A bar that carries a microscope slide is guided along an arm by this tongue, fixed to the bar's back. Datum: the bar's back face, midway between its two M2 fixing screws; x right, z into the arm.

- Fixing screws at x = ±15.7, reaching z = 1.7. The bar has recesses 3.8 mm wide and 0.9 mm deep around them.
- Arm: anodised aluminium, 72 mm long. Way with a 5.4 mm mouth, 60 degree flanks, 2.0 mm deep, open at both ends. A gib along its lower flank leaves the tongue 4.4 mm of the mouth and takes up play.
- Travel 60 mm; the arm's left end lies at x = -18 at one stop and x = -78 at the other. Keep 30 mm engaged.
- A drive follower, 17.8 x 3.4 mm with 1.1 mm corners, passes through from x = -13 to 4.8. It is fitted after the tongue.
- A knob's neck, 7 mm thick, lies along x at z = 5, 0.6 mm below the line of the fixing screws, from 6 mm beyond the arm's left end.
- Forced, the drive loads it with 160 N across the way and 80 N outward. Greased; 1,500 a year.

Brass slides well on anodised aluminium in grease, so the tongue is milled brass. It is 57 mm long, from x = -38 to 19, which keeps 32 mm in the way at the right-hand stop and 37 mm at the left. At 1.9 mm thick it clears the way's floor by 0.1 mm. Its ends are eased by 0.15 mm over 1.5 mm, so they enter past the gib without catching.

The follower drops through a window with 0.05 mm of play all round. The window leaves only 0.45 mm of brass on each side at the mouth, widening to 1.4 mm; the follower, 0.05 mm inside, backs it when a flank presses it inward.

At the left stop the tongue sticks out beside the knob's neck, whose surface is at z = 1.5. A flute of 4 mm radius thins the tongue to 1.3 mm there and leaves 0.2 mm of air.

M2 threads in 1.9 mm of brass would be short. Two collars, 3.6 mm wide and 0.7 mm high, stand into the bar's recesses and bring the engagement to 2.4 mm, six pitches.

CAD program (FreeCAD, mm):

```python
"""X slider."""

from math import radians, tan

import FreeCAD as App
import Part
from FreeCAD import Vector

CORNER_R = 1.1  # milled corners
M2 = 2
STAGE = 5.5
DECK = STAGE + 10.2
FLANK, EASE = 60, (1.5, 0.15)  # the tongue's ends are eased
SLOPE = 1 / tan(radians(FLANK))
ARM_H = 10
ARM_Z = DECK - ARM_H / 2
WAY_Z = DECK - 4.4
X_MOUTH = 4.4
SLIDER_HOLES = [(x, 0) for x in (-15.7, 15.7)]
SLIDER_ENDS, SLIDER_T, SLIDER_FLANK_H = (-38, 19), 1.9, 1.7  # 32 stays in the way at full travel
NECK_ROOM_END, NECK_ROOM_D, NECK_ROOM_H = -22, 8, 0.6
SUNK = 0.7
COLLAR_D = 3.6
NUT_ENDS = (-13, 4.8)
NUT_W = 3.4
WINDOW_PLAY = 0.05


def flank(mouth, depth):
    """Half the width of a dovetail at this depth."""
    return mouth / 2 + depth * SLOPE


def tongue_outline(start, end, half, z):
    """The eased outline at height z, with its slopes drawn on past both ends."""
    run, drop = EASE
    side = [
        (start - run, 2 * drop - half),
        (start + run, -half),
        (end - run, -half),
        (end + run, 2 * drop - half),
    ]
    points = [Vector(x, y, z) for x, y in side + [(x, -y) for x, y in reversed(side)]]
    return Part.makePolygon(points + points[:1])


def tongue(ends, mouth, flank_h, height):
    """A dovetail along x that widens from z = 0 and runs straight on after its flanks."""
    start, end = ends
    narrow = tongue_outline(start, end, mouth / 2, 0)
    wide = tongue_outline(start, end, flank(mouth, flank_h), flank_h)
    strip = Part.makeLoft([narrow, wide], True, True)
    strip = strip.fuse(Part.Face(wide).extrude(Vector(0, 0, height - flank_h)))
    # Trim both ends square
    room = Part.makeBox(end - start, 4 * mouth, 3 * height, Vector(start, -2 * mouth, -height))
    return strip.common(room)


def nut_block(height, play=0):
    """The outline of the drive follower, a half nut, raised from z = 0."""
    block = Part.makeBox(
        NUT_ENDS[1] - NUT_ENDS[0] + 2 * play,
        NUT_W + 2 * play,
        height,
        Vector(NUT_ENDS[0] - play, -NUT_W / 2 - play, 0),
    )
    upright = [e for e in block.Edges if e.BoundBox.XLength < 0.01 and e.BoundBox.YLength < 0.01]
    return block.makeFillet(CORNER_R + play, upright)


NECK_ROOM_AT = Vector(NECK_ROOM_END, WAY_Z - ARM_Z, SLIDER_T - NECK_ROOM_H + NECK_ROOM_D / 2)

# Dovetail with a window for the half nut, and a flute by which it passes the knob's neck; z = 0 is the bar's back
slider = tongue(SLIDER_ENDS, X_MOUTH, SLIDER_FLANK_H, SLIDER_T)
slider = slider.cut(nut_block(SLIDER_T, WINDOW_PLAY))

along = Vector(1, 0, 0)
flute = Part.makeCylinder(
    NECK_ROOM_D / 2, -SLIDER_ENDS[0], NECK_ROOM_AT + Vector(SLIDER_ENDS[0], 0, 0), along
)
flute_end = Part.makeSphere(NECK_ROOM_D / 2, NECK_ROOM_AT, along, 0, 90, 360)
slider = slider.cut(flute.fuse(flute_end))

for x, y in SLIDER_HOLES:
    slider = slider.fuse(Part.makeCylinder(COLLAR_D / 2, SUNK, Vector(x, y, -SUNK)))
    slider = slider.cut(Part.makeCylinder(M2 / 2, SLIDER_T + 3 * SUNK, Vector(x, y, -2 * SUNK)))

result = slider.removeSplitter()
Part.show(result)
```
